- Swinging foot of a drop-out fuse holder. It turns 124° in a fixed hinge, carries 100 A and lifts out by hook stick only when hanging.
- Datum: swing axis; positions (out, up) in mm at 40° short of closed.
- Hinge: cheeks 39 mm apart, with open slots 10.4 mm wide and 47 mm from end to end. Shoulders at 11.3 mm radius stand behind and above the axis. Two lugs, 29 mm apart, stop the foot when it hangs, 84° below the datum position: they meet its underside 11 mm from the axis, up to 20 mm out.
- Three 7.9 mm pins: flipper (62, −47), flipper stop (86, −65), fuse tube (108, −50).
- In its middle: tube foot 27.4 mm wide, flipper 20 mm, and two sprung contact leaves that press outward at the axis, 28 mm apart.
- The tube folds 20° and must stop there. Folded, it leans 19° outward, and the stop on its foot, 35 mm wide, stands 6 mm outward of the tube's pin and 8 to 13 mm up, measured across and along the tube.
- Link clamp: an M8 stud at (41, −38.5), pointing inward and 27° up, needing 11 mm of thread.
- Load: up to 331 N on the flipper pin; the falling holder's stop.
- Outdoors; 20,000 a year.

Two curved cheeks joined by cross-bars would be mostly chips if milled, so I cast them in one piece. Aluminium bronze is strong enough for the stops and also conducts.

The cheeks are 3.5 mm thick and 28 mm apart. At their narrowest, in the neck between the axis and the stud, they have 2 × 3.5 × 18 = 126 mm², or 0.8 A/mm². At the pins they thicken to 5 mm, where 331 N gives only about 4 MPa of bearing pressure. The pin holes are drilled in line after casting.

The 10 mm journals stick out 4 mm on each side, past a 1.5 mm collar, and lie in the hinge's slots. Round them the cheeks end in an 11 mm radius that runs under the hinge's shoulders, so the holder can't jump out. A flat 5.5 mm from the axis lets that end past the shoulders when the holder hangs.

A 9 mm bar between the cheeks, 28 mm from the axis, is the stick's handle. A second bar, 12 mm thick, takes the stud. A small lobe near the tube's pin stops the folded tube.

The part in CadQuery (millimetres):

```python
"""Trunnion."""

import math
import cadquery as cq

JOURNAL_D = 10
JOURNAL_L = 46
CHEEK_FLAT = 5.5  # from the axis to the flat under the cheeks' round ends, which passes the hinge's shoulders when the holder hangs
GAP, CHEEK_W, LINK_W, BOSS_W, CHEEK_R = 28, 35, 37, 38, 11
LIFTING_BAR, LIFTING_D = (28, 1), 9  # between the cheeks, for the hook stick
FLIPPER_PIN, ANCHOR_PIN, TOGGLE_PIN = (62, -47), (86, -65), (108, -50)
CHEEK = [(-CHEEK_R, CHEEK_R, CHEEK_R), (33, CHEEK_R, 18), (50, -5, 30), (67, -14, 7), (73.5, -44, 5), (92, -54), (86, -79), (72, -75, 15), (54, -61, 15), (48.5, -45, 30), (44, -25, 15), (30, -CHEEK_R, 12),
         (7, -CHEEK_R, 5), (1.5, -CHEEK_FLAT, 3), (-CHEEK_R, -CHEEK_FLAT, 5)]
PANEL = [(47, -9, 2), (63.5, -17, 4), (68, -37, 2), (52, -35, 2), (48.5, -23, 10), (41, -14, 2)]
STUD_AT, STUD_SLOPE, STUD_BAR, BAR_H = (41, -38.5), 27, 12, 13
PIN_HOLE = 8
LEAN = 19
TUBE_OFFSET = 25
FOLD_STOP_X = -19  # the folded toggle's stop


def at(part, point, turn=0):
    """Puts the part at point (x, z), turned clockwise as seen from the front."""
    return part.rotate((0, 0, 0), (0, 1, 0), turn).translate((point[0], 0, point[1]))


def profile(*corners):
    """A sketch through corners (x, z), or (x, z, radius)."""
    points = [c[:2] for c in corners]
    sketch = cq.Sketch().polygon(points + points[:1])
    for x, z, radius in (c for c in corners if len(c) == 3):
        sketch = sketch.reset().vertices(cq.selectors.NearestToPointSelector((x, z, 0))).fillet(radius)
    return sketch.reset()


def across(sketch, width):
    """Extrudes a side profile evenly about the middle plane."""
    return cq.Workplane("XZ", origin=(0, width / 2, 0)).placeSketch(sketch).extrude(width)


def boss(point, d, width):
    return cq.Workplane("XZ", origin=(point[0], width / 2, point[1])).circle(d / 2).extrude(width)


def make_link():
    """The web between the anchor and toggle pins, with the toggle's stop."""
    lobe = TUBE_OFFSET + FOLD_STOP_X - 0.05  # meets the ferrule when the toggle is folded
    dx, dz = TOGGLE_PIN[0] - ANCHOR_PIN[0], TOGGLE_PIN[1] - ANCHOR_PIN[1]
    length = math.hypot(dx, dz)
    middle = ((ANCHOR_PIN[0] + TOGGLE_PIN[0]) / 2, LINK_W / 2, (ANCHOR_PIN[1] + TOGGLE_PIN[1]) / 2)
    web = (
        cq.Workplane("XZ", origin=middle)
        .slot2D(length + 16, 16, math.degrees(math.atan2(dz, dx)))
        .extrude(LINK_W)
    )
    # the upper corner between the web and the anchor's round
    along = math.sqrt(14.5**2 - 8**2)
    corner = (
        ANCHOR_PIN[0] + (along * dx - 8 * dz) / length,
        0,
        ANCHOR_PIN[1] + (along * dz + 8 * dx) / length,
    )
    stop = across(profile((-6, 4), (-3, 11.5, 3), (lobe, 11.5, 1), (lobe, 4)), LINK_W)
    return (
        boss(ANCHOR_PIN, 29, LINK_W)
        .union(boss(TOGGLE_PIN, 18, LINK_W))
        .union(web)
        .edges(cq.selectors.NearestToPointSelector(corner))
        .fillet(6)
        .union(at(stop, TOGGLE_PIN, LEAN))
    )


def make_trunnion():
    trunnion = across(profile(*CHEEK), CHEEK_W).faces("<Y or >Y").edges().fillet(1)
    trunnion = trunnion.union(make_link())

    collar = boss((0, 0), 18, BOSS_W).intersect(across(profile(*CHEEK), BOSS_W))
    trunnion = trunnion.union(collar)
    for centre, d in (((17, 0), 9), (FLIPPER_PIN, 15), (ANCHOR_PIN, 17), (TOGGLE_PIN, 13)):
        trunnion = trunnion.union(boss(centre, d, BOSS_W))
    trunnion = trunnion.union(boss(LIFTING_BAR, 5, LINK_W))
    trunnion = trunnion.union(boss((0, 0), JOURNAL_D, JOURNAL_L))

    trunnion = trunnion.cut(across(profile(*PANEL), 1).translate((0, -CHEEK_W / 2, 0)))
    trunnion = trunnion.cut(cq.Workplane("XZ", origin=(56, -CHEEK_W / 2, -22)).circle(2).extrude(-1.5))
    # window in the far cheek
    trunnion = trunnion.cut(cq.Workplane("XZ", origin=(61, 0, -28)).slot2D(15, 7, 102).extrude(-CHEEK_W))
    trunnion = trunnion.cut(cq.Workplane("XY").box(300, GAP, 300))

    trunnion = trunnion.union(boss(LIFTING_BAR, LIFTING_D, GAP + 1))
    stud_bar = (
        cq.Workplane("XY")
        .box(STUD_BAR, CHEEK_W - 3, BAR_H, centered=(False, True, True))
        .edges("|Y")
        .fillet(1.5)
        .faces("<X")
        .workplane()
        .hole(8)
    )
    trunnion = trunnion.union(at(stud_bar, STUD_AT, STUD_SLOPE))

    for pin in (FLIPPER_PIN, ANCHOR_PIN, TOGGLE_PIN):
        trunnion = trunnion.cut(boss(pin, PIN_HOLE, BOSS_W + 1))
    return trunnion


result = make_trunnion()
```
